Folding arms on a spraying drone turn on these pins, and so do the levers that lock them. One pin must suit both places.

- Fork: two ears, 16.1 to 25 mm either side of the middle, with 8 mm holes reamed in line.
- Between the ears: either an arm's tongue with 8 mm plain bushes, or a lever 31.8 mm wide with an 8 mm bore.
- Cross pull: up to 5 kN in flight, spread over the width of the lever.
- Turned by hand, 110° at most, several times a day.
- A branch workshop must be able to take it out and use it again.
- Fertiliser and spray mist; no regular greasing.
- 3,200 a year.

Bending across the lever decides the material. Each ear carries 2.5 kN. The ear's middle lies 12.6 mm from the middle of the load on that side, so the pin sees 31.5 N m. At 8 mm diameter that is about 640 MPa, too much for soft stainless. Hardened 420 carries it. It stands up to water, but chlorides in fertiliser pit it, so the pins are rinsed after each day's spraying. Pits inside the lever, the bushes or the ears don't show from outside, so at every service the workshop draws the pins out, looks them over and replaces any that is pitted. Shear is only 50 MPa.

The pin is turned, hardened and ground to 7.96 mm, which gives 0.04 mm of play in reamed holes and a smooth running face for the dry bushes.

A head 13 mm across and 2 mm thick stops one end. At the other, a groove 6 mm across takes a standard 0.7 mm snap-on clip. Head and groove are 50.1 mm apart, 0.1 mm more than the fork, so the clip isn't squeezed. The groove lies outside the ears, away from the bending. A 0.8 mm chamfer leads the pin through the holes.

The model, in CadQuery:

```python
"""Hinge pin, head up. z = 0 is the underside of the head, 25 mm from the fork's middle."""

import cadquery as cq

HINGE_Z = 25
PIN_D, PIN_PLAY, PIN_HEAD, PIN_HEAD_H, CLIP_D, CLIP_T = 8, 0.04, 13, 2, 6, 0.7

PIN_GRIP = 2 * HINGE_Z + 0.1
PIN_END = PIN_GRIP + CLIP_T + 2.5

r = (PIN_D - PIN_PLAY) / 2
profile = [
    (0, PIN_HEAD_H),
    (PIN_HEAD / 2 - 0.5, PIN_HEAD_H),
    (PIN_HEAD / 2, PIN_HEAD_H - 0.5),
    (PIN_HEAD / 2, 0),
    (r, 0),
    (r, -PIN_GRIP),
    (CLIP_D / 2, -PIN_GRIP),
    (CLIP_D / 2, -PIN_GRIP - CLIP_T - 0.05),
    (r, -PIN_GRIP - CLIP_T - 0.05),
    (r, 0.8 - PIN_END),
    (r - 0.8, -PIN_END),
    (0, -PIN_END),
]
pin = cq.Workplane("XZ").polyline(profile).close().revolve(360, (0, 0), (0, 1))

result = pin
```
